The rear end of a robot motor's encoder housing has to be closed against oil mist and dust, over a gasket squeezed to 0.8 mm, by a cover that can go on in one position only. The housing's opening is a circle of 53.4 mm radius with four side pockets, which reach 55.3 mm from the axis except the top one, at 60.3 mm; seen from behind, one of four M4 screws with 7 mm heads stands 54 mm to the right of the axis and 28.5 mm below it, and the others follow at right angles. Outside, the housing's end is a circle of 58.2 mm radius with four pads, 67 mm wide and 59.2 mm from the axis; a boss 39.4 mm wide on the top one reaches 67.5 mm. Wiring comes to within 3 mm of the opening, 40 mm is free behind it, and 2,000 covers are needed a year.

A380, die cast to size and painted, gives this shape with no machining at 2,000 a year. That only works if the wall is even, so the raised part is cored and stays at about 2.5 to 3 mm.

A 2.5 mm plate follows the housing's outline. Between the screws a crown rises 7 mm and leaves four flat ledges for the heads. A low dome brings the height to 11 mm and gives the wiring 8.5 mm of slack inside.

Four small lugs, 3 mm deep, reach a radius of 53.0 to 53.2 mm and centre the cover in the opening with 0.2 to 0.4 mm to spare.

A 2.4 mm peg stands 57.8 mm above the axis. Only the top pocket is deep enough to take it, so a cover turned the wrong way will not seat. The crown has 3 degrees of draft outside and 4 inside.

The part in build123d (millimetres):

```python
"""Encoder cover, drawn about the motor's axis: z = 0 is its face on the gasket, z points to the rear and y points up."""

import math
from build123d import *

DRAFT = 1
CLEARANCE = {3: 3.4, 4: 4.5, 5: 5.5, 6: 6.6, 8: 9}
HOUSING_LENGTH = 45
HOUSING_SIDE, HOUSING_PAD, HOUSING_R, HOUSING_BOSS, HOUSING_TOP = 120, 68.6, 59, 41, 67.5
COVER_SCREW = (54, -28.5)
COVER_THREAD = 4
COVER_WALL = 2.5
CROWN_SIDE, CROWN_R, CROWN_PAD, CROWN_HEIGHT, CROWN_EDGE = 117, 57, 45, 7, 1.2  # the cover rises between the four screws' ledges
DOME_R, DOME_TOP_R, DOME_HEIGHT, COVER_LIP, COVER_LIP_R = 54, 41, 11, 3, 53.2
CROWN_WALL, CROWN_ROOM_DRAFT, COVER_BLEND, COVER_LUG = 3, 4, 0.6, 3  # the crown is cored to an even wall
COVER_KEY, COVER_KEY_AT = 2.4, 57.8  # a peg, which enters only the housing's top pocket


def R(size):
    """A rounded corner of an outline."""
    return fillet, size


def polar(radius, angle):
    return radius * math.cos(math.radians(angle)), radius * math.sin(math.radians(angle))


def bolt_circle(pcd, count, angle=0):
    return [polar(pcd / 2, angle + 360 * k / count) for k in range(count)]


def lean(height, angle=DRAFT):
    return height * math.tan(math.radians(angle))


COVER_HOLES = bolt_circle(2 * math.hypot(*COVER_SCREW), 4, math.degrees(math.atan2(COVER_SCREW[1], COVER_SCREW[0])))
UP = (Align.CENTER, Align.CENTER, Align.MIN)
DOWN = (Align.CENTER, Align.CENTER, Align.MAX)


def outline(points, plane=Plane.XY):
    """A face through corner points (u, v), each with its radius R() if it has one."""
    with BuildSketch() as face:
        Polygon(*[point[:2] for point in points], align=None)
        for u, v, *treatment in points:
            for operation, size in treatment:
                operation(face.vertices().sort_by_distance((u, v, 0))[0], size)
    return plane * face.sketch


def half_section(points):
    """The half section of a round piece, through points (radius, z)."""
    return outline(points, Plane.XZ)


def cross(side, pad, radius, inner, outer, plane=Plane.XY, boss=None):
    """A circle with four flat pads; boss (width, height) stands on the upper one."""
    with BuildSketch() as face:
        Circle(radius)
        Rectangle(side, pad)
        Rectangle(pad, side)
        if boss:
            Rectangle(*boss, align=(Align.CENTER, Align.MIN))
        fillet([v for v in face.vertices() if abs(math.hypot(v.X, v.Y) - radius) < 0.01], inner)
        sharp = [v for v in face.vertices() if sum(e.geom_type == GeomType.LINE and e.distance_to(v) < 0.01 for e in face.edges()) == 2]
        fillet(sharp, outer)
    return plane * face.sketch


def housing_outside(inset, top, plane=Plane.XY):
    return cross(HOUSING_SIDE - 2 * inset, HOUSING_PAD - 2 * inset, HOUSING_R - inset, 1.5, 2 - inset, plane, (HOUSING_BOSS - 2 * inset, top))


def crown_room():
    """The room under the cover's crown; it leaves four lugs of the lip, which centre the cover."""
    inset, height = CROWN_WALL - lean(COVER_LIP, CROWN_ROOM_DRAFT), COVER_LIP + CROWN_HEIGHT - COVER_WALL
    with BuildPart() as room:
        extrude(cross(CROWN_SIDE - 2 * inset, CROWN_PAD - 2 * inset, CROWN_R - inset, 2, 2.5, Plane.XY.offset(-COVER_LIP)), amount=height, dir=(0, 0, 1), taper=CROWN_ROOM_DRAFT)
        fillet(room.faces().sort_by(Axis.Z)[-1].edges(), CROWN_EDGE)
        with BuildSketch(Plane.XY.offset(-COVER_LIP)):
            with PolarLocations(COVER_LIP_R, 4, 45):
                Rectangle(4 * COVER_LUG, COVER_LUG)
        extrude(amount=height, taper=-CROWN_ROOM_DRAFT, mode=Mode.SUBTRACT)
    return room.part


rise, wall, inset, room = DOME_HEIGHT, COVER_WALL, lean(HOUSING_LENGTH), crown_room()
with BuildPart() as cover:
    extrude(cross(CROWN_SIDE, CROWN_PAD, CROWN_R, 2, 2), amount=CROWN_HEIGHT, dir=(0, 0, 1), taper=3)
    fillet(cover.faces().sort_by(Axis.Z)[-1].edges(), CROWN_EDGE)
    extrude(housing_outside(inset, HOUSING_TOP), amount=wall, dir=(0, 0, 1), taper=3)
    fillet(cover.faces().filter_by(Plane.XY).filter_by_position(Axis.Z, wall, wall)[0].inner_wires()[0].edges(), COVER_BLEND)
    revolve(half_section([(0, -COVER_LIP), (COVER_LIP_R - 0.2, -COVER_LIP), (COVER_LIP_R, 0, R(COVER_BLEND)), (DOME_R, 0), (DOME_R, CROWN_HEIGHT), (DOME_TOP_R, rise, R(20)), (0, rise)]), axis=Axis.Z)
    revolve(half_section([(0, -COVER_LIP), (COVER_LIP_R - 2, -COVER_LIP), (COVER_LIP_R - 2.5, CROWN_HEIGHT - 2, R(2)), (DOME_TOP_R - 0.5, rise - wall, R(18)), (0, rise - wall)]), axis=Axis.Z, mode=Mode.SUBTRACT)
    add(room, mode=Mode.SUBTRACT)
    with Locations((0, COVER_KEY_AT)):
        Cone(COVER_KEY / 2 - lean(COVER_LIP, CROWN_ROOM_DRAFT), COVER_KEY / 2, COVER_LIP, align=DOWN)
    with Locations(*COVER_HOLES):
        Cone(CLEARANCE[COVER_THREAD] / 2, CLEARANCE[COVER_THREAD] / 2 + 0.15, wall, align=UP, mode=Mode.SUBTRACT)

result = cover.part
```
